Each side of a portable microplate rack ends in a 40 mm wide springy steel strip, and the part on its lower end keeps the stack from falling, with 17.5 N on it, half of a 35 N stack. From the rack's centre and foot, the strip's outer face is at x = 65.8 mm, its end at z = 23 and its two countersunk M2.5 holes at z = 28.5, 26 mm apart; the lowest plate rests at z = 23 with its flange edge at x = 63.88, and a rubber pad of 1.5 × 2.5 × 40 mm just below must grip rimless ware. An air-driven clamp below, with an upward slot 3.4 mm wide centred at x = 69, floor at z = 11.75 and top at 17.95, pulls the part outward or pushes it inward with 51 N, and releases it when the rack is lifted; 800 a year, exposed to spills and ethanol.

Ledge, pad groove, mounting face and prong all run straight across the strip's 40 mm, so one extruded section holds them all. Slices of 6063 need only two threads, and even the undercut groove comes without milling. At 800 a year that is 32 m of profile. Hard anodising protects the prong, which slides into the clamp at each seating.

The ledge reaches x = 62.2, or 1.7 mm under a centred plate's flange. Its lip over the groove is 0.8 mm thick: 17.5 N × 1.1 mm / (40 × 0.8² / 6) = 4.5 MPa. The groove lets the pad stand 0.4 mm proud of the ledge, so rubber meets straight-sided ware first.

The prong is 2 mm thick, with 0.7 mm of play each side in the slot and 0.75 mm below. At full push it sees 51 × 6.5 / (40 × 2² / 6) = 12 MPa.

The threads have countersunk mouths, so the flat heads clamp the thin strip.

CAD program (build123d, mm):

```python
"""Rack gripper."""

from build123d import *

WALL_T = 1.5
SHAFT_X = 64.3
WALL_X = SHAFT_X + WALL_T
LEDGE = 23
TAB_W = 40
TAB_SCREWS = [(-13, 28.5), (13, 28.5)]
PRONG_X = 69
PRONG_Z = 12.5
LEDGE_X = 62.2
PAD_X = 61.8
PAD_T = 1.5
PAD_Z = (LEDGE - 3.3, LEDGE - 0.8)
FACE = Plane.XZ
INWARD = Plane((0, 0, 0), x_dir=(0, -1, 0), z_dir=(-1, 0, 0))


def sunk_threads(plane, depth, at):
    """M2.5 threads with a countersunk mouth, so that a flat head clamps the sheet in front of them."""
    with Locations(plane), Locations(*at):
        CounterSinkHole(2.5 / 2, 1.7, depth, 90)


def outline(*corners, mode=Mode.ADD):
    """A polygon in the open sketch; a corner's third number is its radius."""
    with BuildSketch() as shape:
        Polygon(*[c[:2] for c in corners], align=None)
        for x, y, radius in (c for c in corners if len(c) == 3):
            fillet(shape.vertices().sort_by_distance((x, y))[0], radius)
    face = shape.face()
    add(face if face.normal_at().Z > 0 else -face, mode=mode)


back, (low, high) = PRONG_X + 1, PAD_Z
with BuildPart() as gripper:
    with BuildSketch(FACE):
        outline((LEDGE_X, LEDGE), (LEDGE_X, high), (PAD_X + PAD_T, high), (PAD_X + PAD_T, low), (LEDGE_X + 0.3, low), (LEDGE_X + 0.3, LEDGE - 4),
                (PRONG_X - 1, LEDGE - 4, 0.5), (PRONG_X - 1, PRONG_Z), (back, PRONG_Z), (back, LEDGE + 11, 0.5), (WALL_X, LEDGE + 11, 0.5), (WALL_X, LEDGE))
    extrude(amount=TAB_W / 2, both=True)
    sunk_threads(INWARD.offset(-WALL_X), back - WALL_X, TAB_SCREWS)

result = gripper.part
```
